- Job: the flat bed of a hand-worked heat press. It carries the soft pads on which a shirt is pressed.
- Above: two loose pads, 380 x 380 mm and 20 mm thick together, centred on the bed.
- Below: two supports running front to back, centred 80 mm left and right of the middle. Each has a top flange 48 mm wide, 240 mm long and 3 mm thick, with 4.5 mm holes 18 mm either side of its centre line and 100 mm in front of and behind the middle.
- Load: 1.7 kN downwards, spread evenly over the pads.
- Shirts are pulled over the edges all day. The pads must lie flat, with nothing standing up under them.
- Indoors, warm and dry.
- 4,000 a year.

The pads overhang the supports by 86 mm at each side, so the bed has to be stiff without being heavy. I use 2 mm S355 sheet, laser-cut, folded and powder-coated. Under 1,700 N / 380² mm² = 0.0118 MPa, a plain strip overhanging 86 mm bends with 43.5 N·mm per mm of width, which gives 65 MPa. The corners overhang two ways and see more.

All four edges turn down 10 mm. That stiffens the overhang, and cloth slides over a 4 mm outside radius instead of a cut edge. The bed is 388 mm square, 4 mm more than the pads on each side. Small notches at the corners keep the folds from tearing into each other, and 0.5 mm seams remain between the turned-down sides.

Eight 4 mm holes match the supports. They take studs pressed in flush from above, so the pads lie flat.

The part in CadQuery (millimetres):

```python
"""Table."""

import cadquery as cq

SIDES = -1, 1
SEAM = 0.5
RAIL_X = 80
RISER_HOLES = [(s * 18, e * 100) for s in SIDES for e in SIDES]
STUDS = [(s * RAIL_X + x, y) for s in SIDES for x, y in RISER_HOLES]
TABLE, TABLE_T, TABLE_EDGE = 388, 2, 10


def tray(size, depth, t):
    """A square sheet with four edges folded down at a radius of t; its top is z = 0."""
    inside = (
        cq.Workplane("XY")
        .rect(size - 2 * t, size - 2 * t)
        .extrude(-depth)
        .faces(">Z")
        .edges()
        .fillet(t)
    )
    part = (
        cq.Workplane("XY")
        .rect(size, size)
        .extrude(-depth)
        .faces(">Z")
        .edges()
        .fillet(2 * t)
        .cut(inside.translate((0, 0, -t)))
    )
    reliefs = (
        cq.Workplane("XY")
        .rarray(size, size, 2, 2)
        .rect(5 * t, 5 * t)
        .extrude(-2 * t)
    )  # corner reliefs
    seams = (
        cq.Workplane("XY")
        .rarray(size, size - 2 * t - SEAM, 2, 2)
        .rect(4 * t, SEAM)
        .extrude(-depth)
    )  # corner seams
    return part.cut(reliefs).cut(seams)


table = (
    tray(TABLE, TABLE_EDGE, TABLE_T)
    .faces(">Z")
    .workplane(origin=(0, 0, 0))
    .pushPoints(STUDS)
    .hole(4)
)

result = table
```
